This is the lower half of the motor housing at the tip of a spraying drone's arm. The datum is where the arm's axis meets the vertical motor axis, x outward. A 30 mm tube comes in from -x and ends at x = -8, with a 4.2 mm hole in its underside at x = -28 for clocking. The upper half is 88 mm across, with its rim at z = 0.15 and M4 threads at (-28, ±22), (-13, ±22) and (36, 0). The two halves must grip the tube against 140 N of thrust and 6 N m of motor torque. Inside goes a speed controller, 26 × 54 × 16 mm, centred at x = 15, with M3 threads underneath at y = ±18; it needs cooling. Below hangs a 23 × 36 mm lamp at x = -28, with 2.2 mm screws at y = ±12.5 and wires at (-22, -7). Water that enters must leave. Make 4,000 a year.

The housing must clamp a tube and cool a controller, so I die-cast it in A380. The floor carries heat away from the controller screwed to it. Walls are 2.5 mm, with 1.5° of draft outside and 2.5° inside.

The floor lies 19 mm below the axis, which keeps the controller's top just under the split. The rim stops at z = -0.15, leaving a 0.3 mm gap so that the screws squeeze the tube and not the rims. At 1 N m an M4 pulls about 1 / (0.2 × 0.004) = 1.25 kN. A 4 mm saddle runs from each of the four inner screws towards the tube, and a 5 mm keel supports it underneath. The saddles stop 8.5 mm from the centre, leaving a way for water and the lamp's wires.

A cast 4 mm peg enters the tube's hole and keeps the motor upright. Screw heads sit in 9 mm wells. The lamp's pilots end blind, a collar guards its wire hole, and two 3 mm holes drain the floor. On the -y side the collar touches the saddle at x = -26 and the keel from x = -24. If the keel ran on to the wall, water behind them would stand 1 mm deep and then spill over the collar into the lamp. So the keel begins at x = -34, and the 5 mm of floor between it and the wall let this water across to the open way on the +y side.

CAD program (CadQuery, mm):

```python
"""Pod bottom."""

import math
import cadquery as cq

DIE_DRAFT, DIE_CORE_DRAFT = 1.5, 2.5  # die castings outside and inside
CLEARANCE = {3: 3.4, 4: 4.5, 5: 5.5}
PILOT = {2.2: 1.75, 2.9: 2.3}  # for thread-forming screws
OUTER_D = 30
DRAIN_D = 3
SADDLE_T = 4
POD_D = 88
POD_BOTTOM = -19
POD_WALL = 2.5
POD_GAP = 0.15
POD_BEVEL = (2, 5)
POD_SCREWS = ((-28, -22), (-28, 22), (-13, -22), (-13, 22), (36, 0))
POD_WELL_D = 9
POD_SEAT_Z = -4
POD_KEEL = 5
POD_KEEL_FROM = -34  # short of the wall, so that water shut in by the lamp's collar can cross to the other side
PEG_X = -28
PEG_D = 4
POD_DRAIN_Y = 35
POD_CHANNEL = 8.5  # the lower saddles leave a way beside the keel for water and the lamp's wires; the pod's screws are tightened to 1 N m
ESC_X = 15
ESC_SCREW_Y = 18
LAMP_X = -28
LAMP_SCREW_Y = 12.5
LAMP_WIRES = (6, 7)
LAMP_HOLE = 6
LAMP_PILOT = 8


def tan(angle):
    return math.tan(math.radians(angle))


BOTH = (-1, 1)
LAMP_POINTS = [(LAMP_X, s * LAMP_SCREW_Y) for s in BOTH]
WIRES_POINT = (LAMP_X + LAMP_WIRES[0], -LAMP_WIRES[1])  # the lamp is seen from below


def belted(z, x0, r0, x1, r1):
    """The outline of a belt round two circles on the x axis, at height z."""
    out = math.acos((r0 - r1) / (x1 - x0))
    c, s = math.cos(out), math.sin(out)
    return (
        cq.Workplane("XY", origin=(0, 0, z))
        .moveTo(x0 + r0 * c, -r0 * s)
        .lineTo(x1 + r1 * c, -r1 * s)
        .threePointArc((x1 + r1, 0), (x1 + r1 * c, r1 * s))
        .lineTo(x0 + r0 * c, r0 * s)
        .threePointArc((x0 - r0, 0), (x0 + r0 * c, -r0 * s))
        .close()
    )


def turned(profile):
    """A profile of (diameter, height) revolved about the z axis."""
    return (
        cq.Workplane("XZ")
        .polyline([(d / 2, z) for d, z in profile])
        .close()
        .revolve(360, (0, 0), (0, 1))
    )


def posts(points, d, start, end, draft=0):
    """Round bosses, d across at start."""
    one = turned([(0, start), (d, start), (d - 2 * abs(end - start) * tan(draft), end), (0, end)]).solids().val()
    return cq.Workplane("XY").pushPoints(points).eachpoint(lambda at: one.moved(at))


def drum(d, rim, end, draft, corner, bevel):
    """A drafted drum whose closed lower end has a bevel (wide, high) with two rounded edges."""
    wide, high = bevel
    knee = end + high
    narrow = d - 2 * (rim - knee) * tan(draft)
    return (
        turned([(0, rim), (d, rim), (narrow, knee), (narrow - 2 * wide, end), (0, end)])
        .edges("%CIRCLE and (not >Z)")
        .fillet(corner)
    )


def pod_cup(rim, floor, boss, bevel):
    """One half of the pod, from its rim at the split to its closed end, with the bosses of its screws."""
    inside = floor + POD_WALL
    room = drum(POD_D - 2 * POD_WALL, rim, inside, DIE_CORE_DRAFT, 1, [size * 0.6 for size in bevel])
    for x, y in POD_SCREWS:  # a boss near the wall runs into it
        r = math.hypot(x, y)
        if r > POD_D / 3:
            room = room.cut(
                belted(inside, r, boss / 2, POD_D / 2, boss / 2 + 1)
                .extrude(rim - inside, taper=DIE_CORE_DRAFT)
                .rotate((0, 0, 0), (0, 0, 1), math.degrees(math.atan2(y, x)))
            )
        else:
            room = room.cut(posts([(x, y)], boss, inside, rim, DIE_CORE_DRAFT))
    return drum(POD_D, rim, floor, DIE_DRAFT, 1.5, bevel).cut(room)


floor = POD_BOTTOM + POD_WALL
pod = pod_cup(-POD_GAP, POD_BOTTOM, POD_WELL_D + 2 * POD_WALL, POD_BEVEL)

# keel under the tube
keel_to = POD_SCREWS[2][0] + 2
pod = pod.union(
    cq.Workplane("XY", origin=((POD_KEEL_FROM + keel_to) / 2, 0, floor))
    .rect(keel_to - POD_KEEL_FROM, POD_KEEL)
    .extrude(-OUTER_D / 2 + 1 - floor, taper=DIE_CORE_DRAFT)
)

for x, y in POD_SCREWS[:4]:  # a saddle from each clamp screw to the tube
    pod = pod.union(
        cq.Workplane("XY", origin=(x, (y + math.copysign(POD_CHANNEL, y)) / 2, floor))
        .rect(SADDLE_T, abs(y) - POD_CHANNEL)
        .extrude(-POD_GAP - floor, taper=DIE_CORE_DRAFT)
    )

lamp_boss = belted(floor, LAMP_SCREW_Y, 3.5, 1.4 * LAMP_SCREW_Y, 3.5).extrude(
    LAMP_PILOT - 1 - POD_WALL, taper=DIE_CORE_DRAFT
)
for s in BOTH:
    pod = pod.union(lamp_boss.rotate((0, 0, 0), (0, 0, 1), s * 90).translate((LAMP_X, 0, 0)))

result = (
    pod
    .union(posts([WIRES_POINT], LAMP_HOLE + 4, floor, floor + 1, DIE_CORE_DRAFT))  # a collar keeps water from the lamp
    .cut(cq.Workplane("YZ").circle(OUTER_D / 2).extrude(-POD_D))
    .union(posts([(PEG_X, 0)], PEG_D, floor, -OUTER_D / 2 + 1.5, DIE_DRAFT))  # keeps the motor's axis upright
    .cut(posts(POD_SCREWS, POD_WELL_D, POD_BOTTOM, POD_SEAT_Z, DIE_CORE_DRAFT))
    .cut(posts(POD_SCREWS, CLEARANCE[4], POD_SEAT_Z, 0, -DIE_CORE_DRAFT))
    .cut(posts([(ESC_X, s * ESC_SCREW_Y) for s in BOTH], CLEARANCE[3], POD_BOTTOM, floor, -DIE_CORE_DRAFT))
    .cut(posts([(0, s * POD_DRAIN_Y) for s in BOTH], DRAIN_D, POD_BOTTOM, floor, -DIE_CORE_DRAFT))
    .cut(posts([WIRES_POINT], LAMP_HOLE, POD_BOTTOM, floor + 1, -DIE_CORE_DRAFT))
    .cut(posts(LAMP_POINTS, PILOT[2.2], POD_BOTTOM, POD_BOTTOM + LAMP_PILOT))
)
```
